A robot's turning axis runs on two bearings at once, a large slewing ring and the main bearing of its reducer, so the gap between the reducer's carrier and the floor of the base has to be filled, not pulled shut. The gap is nominally 2 mm and is measured on each of 150 robots a year; it lies in a Ø450 recess, under a Ø450 carrier with a Ø140 bore, round a tube collar of Ø112. From the axis, eighteen M20 screws pass at radius 175 in three groups of six, 14° apart and centred on 90°, 210° and 330°, two Ø16 pins at radius 118 on 210° and 330°, and an oil passage with an M16 thread at radius 148 on 30°; the joint passes 44 kNm at every start and stop, and 88 kNm in an emergency stop, by friction, in oil.

The screws must clamp through solid metal, so I fill the whole ring between carrier and base. It is a flat disc of S355, Ø448, which leaves 1 mm all round in the recess, with a Ø140 opening that matches the carrier's bore and clears the collar by 14 mm.

The thickness is nominally 2 mm, and the program draws the disc so, as it is when ground and fitted. The fitter grinds it to the gap he measures, which no fixed thickness could match. The grinder takes off 0.5 mm at most, so a blank of 2 mm serves only gaps from 1.5 to 2 mm and is too thin on about every second robot, while one of 3 mm would still be 2.5 mm thick after grinding. So I have blanks cut from two sheets, 2 and 2.5 mm thick, which together serve gaps from 1.5 to 2.5 mm. The fitter measures the gap first and takes the thinnest blank that is thicker than it. Laser cutting makes outline and holes in one pass and needs no tool.

The emergency stop asks most of the screws. On oily faces, with a friction of 0.1, it needs 88 / (18 × 0.175 × 0.1) = 279 kN from each, but an M20 of class 12.9 gives about 215 kN, and the joint would slip at 68 kNm. So the fitter must degrease the faces of base, shim and carrier and join them with liquid sealant, which keeps the oil out. With a friction of 0.15 each screw then needs 88 / (18 × 0.175 × 0.15) = 186 kN, and he tightens it to at least 200 kN, by torque and angle. The screw holes are Ø22. The pins and the oil passage get Ø17.5, because the pins must locate the carrier in the base and not in the shim.

CAD program (build123d, mm):

```python
"""Carrier shim."""

import math
from typing import NamedTuple
from build123d import *

CLEAR = {3: 3.4, 4: 4.5, 5: 5.5, 6: 6.6, 8: 9, 10: 11, 12: 13.5, 16: 17.5, 20: 22, 24: 26, 30: 33}  # ISO 273
COUNTERBORE = {6: 11, 8: 15, 10: 18, 12: 20, 16: 26, 20: 33}  # DIN 974


def polar(r, angle, about=(0, 0)):
    return about[0] + r * math.cos(math.radians(angle)), about[1] + r * math.sin(math.radians(angle))


def circle(r, count, start=0, about=(0, 0)):
    return [polar(r, start + 360 * k / count, about) for k in range(count)]


def up(z, x=0, y=0):
    return Plane((x, y, z), (1, 0, 0), (0, 0, 1))


def outline(corners):
    """A face through corners (u, v), or (u, v, radius) where they are rounded."""
    with BuildSketch(mode=Mode.PRIVATE) as shape:
        with BuildLine():
            Polyline(*[c[:2] for c in corners], close=True)
        make_face()
        for u, v, radius in (c for c in corners if len(c) > 2):
            fillet(shape.vertices().sort_by_distance((u, v, 0))[0], radius)
    return shape.sketch


def turn(profile, on=Plane.XY, mode=Mode.ADD):
    """Revolves the corners (radius, height) about the plane's normal."""
    revolve(Plane(on.origin, on.x_dir, -on.y_dir) * outline(profile), Axis(on.origin, on.z_dir), mode=mode)


def pad(shape, on, height, mode=Mode.ADD, taper=0):
    """Extrudes a sketch, or a list of corners, from a plane."""
    extrude(on * (outline(shape) if isinstance(shape, list) else shape), height, on.z_dir, taper=taper, mode=mode)


def drill(*patterns):
    tools = []
    for holes in patterns:
        hole, full = holes.drill / 2, (holes.drill if holes.kind == "clear" else holes.d) / 2
        profile = [(0, 1), (COUNTERBORE[holes.d] / 2, 1), (COUNTERBORE[holes.d] / 2, -holes.sunk), (full, -holes.sunk)] if holes.sunk else [(0, 1), (full, 1)]
        if holes.through or holes.kind == "clear":
            profile += [(full, -holes.depth - 1), (0, -holes.depth - 1)]
        else:
            profile += [(full, -holes.depth), *([(hole, -holes.depth)] if hole < full else []), *([(hole, -holes.drilled)] if holes.drilled > holes.depth else []), (0, -holes.drilled - hole * math.tan(math.radians(31)))]
        with BuildPart(mode=Mode.PRIVATE) as tool:
            turn(profile)
        tools += [holes.face.location * Pos(u, v) * tool.part for u, v in holes.spots]
    add(tools, mode=Mode.SUBTRACT)


DOWEL_D = 16
SHIM_T = 2  # the nominal gap under the carrier of A1, the turning axis; ground to the measured gap from a blank of 2 or 2.5


class Reducer(NamedTuple):
    """A two-stage cycloidal unit, along z from its carrier's face; steps are the case's (radius, from, to), the second its flange."""
    ratio: int
    hub_r: float
    carrier_r: float
    length: float
    bore_r: float
    steps: tuple
    case_screw: int
    case_spots: list
    sunk: float
    carrier_screw: int
    carrier_spots: list
    covered: bool = False  # the case has a cover round the input
    dowel_spots: list = []  # in the carrier
    case_pins: list = []
    oil_ports: tuple = ()  # their angles on the rim of the flange
    post_r: float = 0  # where the gauge post stands
    oil_ways: list = []  # through the cover


def trefoil(r, count, step):
    """Three groups of holes, one between each two crankshafts."""
    return [polar(r, middle + step * (k - (count - 1) / 2)) for middle in (90, 210, 330) for k in range(count)]


def across(r):
    return [polar(r, angle) for angle in (210, 330)]


A1_GEAR = Reducer(65, 225, 225, 205, 70, ((265, 13, 166), (310, 166, 196), (265, 196, 204)), 16, circle(288, 18, 10), 0, 20, trefoil(175, 6, 14), dowel_spots=across(118))
A1_OIL_WAY = polar(148, 30)  # through its carrier


def plate_blank(shape, ways):
    """A plate's outline with round openings (u, v, radius)."""
    with BuildSketch(mode=Mode.PRIVATE) as blank:
        add(shape if not isinstance(shape, list) else outline(shape))
        for u, v, r in ways:
            with Locations((u, v)):
                Circle(r, mode=Mode.SUBTRACT)
    return blank.sketch


def flat(blank, t, *holes):
    with BuildPart() as piece:
        pad(blank, up(0), t)
        if holes:
            drill(*holes)
    return piece.part


def shim_blank(gear, *ways):
    return plate_blank(Circle(gear.hub_r - 1, mode=Mode.PRIVATE), [*ways, *[(*spot, CLEAR[gear.carrier_screw] / 2) for spot in gear.carrier_spots]])


def carrier_shim_blank():
    return shim_blank(A1_GEAR, (0, 0, A1_GEAR.bore_r), *[(*spot, CLEAR[DOWEL_D] / 2) for spot in (*A1_GEAR.dowel_spots, A1_OIL_WAY)])


result = flat(carrier_shim_blank(), SHIM_T)
```
